Under the right side of a stool's seat, a steel lever ends about 70 mm inside the seat's edge. Give it a grip that fingers find without looking, and that they lift to change the height.

The lever is a 9.5 mm round rod, pointing outward and 23 degrees down. Its last 22 mm is flattened to 18.7 mm wide and 3.8 mm thick, lying flat, with an 11 mm long transition behind it. The grip must stay on this end for good, without turning or rattling. Don't reach more than 65 mm past the rod's end, or the grip shows beyond the seat.

A normal lift takes about 19 N. Allow for a rough pull of 100 N, 25 mm past the rod's end. Hands and disinfectant wipes touch it all day. 20,000 a year.

Moulding the grip straight over the lever's end saves a fastener and leaves no play. The plastic closes round the flattened steel, which keeps it from turning, and round the transition behind it, which is narrower and keeps it from pulling off. It covers 36 mm of the lever.

The material is PA6 with 30% glass, for stiffness in a thin blade. The root is 20 × 13 mm, enough to surround the rod. Beyond the steel the section thins to about 4.5 mm and widens to 30 mm, a flat face for the fingers, before it narrows to a rounded tip. It ends 49 mm past the rod, inside the limit.

The outer part curves upward on a radius of about 230 mm, so the face that the fingers lift lies nearer to level than the lever does. In a rough pull, the thin part 7 mm past the rod sees 100 N × 18 mm on about 75 mm³, or 24 MPa, which this nylon bears easily.

CAD program (CadQuery, mm):

```python
"""Paddle. Moulded over the lever's flattened end.

x runs outward along the lever from the grip's root, and the rod ends at x = 36. z is the upper side.
The lever is drawn level here; on the stool it points 23 degrees down.
"""

import cadquery as cq

ROD_D, ROD_FLAT_L = 9.525, 22
PADDLE_ROWS = [(0, 20, 13), (6, 21, 13), (13, 22, 13), (22, 23, 12.5), (29, 23, 10.5), (36, 23, 7),
               (43, 24, 4.5), (56, 29, 4.5), (69, 30, 4.5), (80, 22, 4), (85, 10, 3)]  # along, width, thickness
PADDLE_STRAIGHT, PADDLE_CURVE_R, PADDLE_GRIP = 26, 230, 36

PADDLE_SECTIONS = cq.Edge.makeSpline([cq.Vector(*row) for row in PADDLE_ROWS])
ROD_FLAT, ROD_FLARE_L = (1.96 * ROD_D, 0.4 * ROD_D), 1.2 * ROD_D


def make_lever_end():
    """Its end is hammered flat, so that the paddle can't turn."""
    flat_x = PADDLE_GRIP - ROD_FLAT_L
    flare_x = flat_x - ROD_FLARE_L
    rod = cq.Sketch().rect(ROD_D + 0.1, ROD_D + 0.1).vertices().fillet(ROD_D / 2)
    blade = cq.Sketch().rect(*ROD_FLAT).vertices().fillet(0.1)
    flare = (
        cq.Workplane("YZ", origin=(flare_x, 0, 0))
        .placeSketch(rod, blade.moved(cq.Location(cq.Vector(0, 0, ROD_FLARE_L))))
        .loft()
    )
    flat = cq.Workplane("YZ", origin=(flat_x, 0, 0)).placeSketch(blade).extrude(ROD_FLAT_L)
    return cq.Workplane("YZ").circle(ROD_D / 2).extrude(flare_x, both=True).union(flare).union(flat)


def paddle_rise(x):
    return max(x - PADDLE_STRAIGHT, 0) ** 2 / (2 * PADDLE_CURVE_R)


sections = []
for k in range(41):
    x, width, thickness = PADDLE_SECTIONS.positionAt(k / 40).toTuple()
    sections.append(cq.Workplane("YZ", origin=(x, 0, paddle_rise(x))).slot2D(width, thickness).val())

paddle = cq.Workplane(obj=cq.Solid.makeLoft(sections)).cut(make_lever_end())

result = paddle
```
